- Job: outer shell of a potted 230 V surge protector. It holds the circuit board while liquid resin fills it and sets.
- Datum: centre of the open rim; x along the length, y across, depth inward.
- Board: 44.2 x 24.2 x 1.6 mm with 3 mm corners. Its back lies at depth 31.6 mm.
- Behind the board, parts and soldered ends rise up to 1.3 mm, and resin must flow round them. The board's back is free for support near x ±14.5 mm, from y ±10 mm to its edges.
- Two lamps with 5.8 mm flanges stand at x ±19.4, y -9.4 mm, at depth 5.5 mm. They and a cable leave through the open side.
- Room: 60 x 35 x 41 mm outside.
- Environment: leaky outdoor boxes, -20 to 50 °C, IP65. It must not feed a flame.
- 50,000 a year.

The shell has to insulate, resist flame and come out of a tool 50,000 times a year, so it is injection moulded in flame-retardant polycarbonate. It is a plain cup, 50 x 30 x 36 mm, open on the side where cable and lamps leave. Resin closes that side, so there is no lid or seal face.

Walls and floor are 2.4 mm thick. Inside and outside share 0.5° of draft, which keeps the wall even and lets the cup leave the mould without slides.

At board depth the cup leaves about 0.2 mm round the board. Four ledges, 1.2 mm wide, rise 2 mm from the floor and carry some 2.1 mm of the board's edge each. They hold 2 mm open behind the board, which clears the 1.3 mm parts and lets resin through. The cup's inner corners start at 1.5 mm radius against the board's 3 mm, which leaves gaps for air.

CAD program (FreeCAD, mm):

```python
"""Housing."""

import math

import FreeCAD as App
import Part
from FreeCAD import Vector

WIDTH, DEPTH, HEIGHT, WALL, DRAFT = 50, 30, 36, 2.4, 0.5
CORNER_R, INNER_R, TOP_R, RIM_R = 3, 1.5, 1.2, 0.2
LEDGE, LEDGE_X, LEDGE_Y = (1.2, 3), 14.5, 11.5  # four seats for the board
BOARD_Z = 30
BOARD_T = 1.6


def rounded_rectangle(width, depth, radius, z):
    x, y = width / 2 - radius, depth / 2 - radius
    centres = [(x, y), (-x, y), (-x, -y), (x, -y)]
    arcs = [
        Part.makeCircle(radius, Vector(cx, cy, z), Vector(0, 0, 1), 90 * i, 90 * (i + 1))
        for i, (cx, cy) in enumerate(centres)
    ]
    edges = []
    for i, arc in enumerate(arcs):
        following = arcs[(i + 1) % 4]
        start = arc.valueAt(arc.LastParameter)
        end = following.valueAt(following.FirstParameter)
        edges += [arc, Part.makeLine(start, end)]
    return Part.Wire(edges)


def drafted_block(width, depth, radius, height):
    inset = height * math.tan(math.radians(DRAFT))
    bottom = rounded_rectangle(width, depth, radius, 0)
    top = rounded_rectangle(width - 2 * inset, depth - 2 * inset, radius - inset, height)
    return Part.makeLoft([bottom, top], True, True)


def rectangle(width, depth, z):
    x, y = width / 2, depth / 2
    return Part.makePolygon(
        [Vector(-x, -y, z), Vector(x, -y, z), Vector(x, y, z), Vector(-x, y, z), Vector(-x, -y, z)]
    )


def edges_at(shape, z):
    return [e for e in shape.Edges if abs(e.CenterOfMass.z - z) < 1e-4]


def cup_room():
    height = HEIGHT - WALL
    room = drafted_block(WIDTH - 2 * WALL, DEPTH - 2 * WALL, INNER_R, height)
    room = room.makeFillet(TOP_R / 2, edges_at(room, height))

    z = BOARD_Z + BOARD_T
    spread = 2 * WALL * math.tan(math.radians(DRAFT))
    ledge = Part.makeLoft(
        [rectangle(*LEDGE, z), rectangle(LEDGE[0] + spread, LEDGE[1] + spread, z + WALL)],
        True,
        True,
    )
    ledges = [
        ledge.translated(Vector(x, y, 0))
        for x in (-LEDGE_X, LEDGE_X)
        for y in (-LEDGE_Y, LEDGE_Y)
    ]
    return room.cut(ledges)


housing = drafted_block(WIDTH, DEPTH, CORNER_R, HEIGHT)
housing = housing.makeFillet(TOP_R, edges_at(housing, HEIGHT))
housing = housing.cut(cup_room())
housing = housing.makeFillet(RIM_R, edges_at(housing, 0))

result = housing
Part.show(result)
```
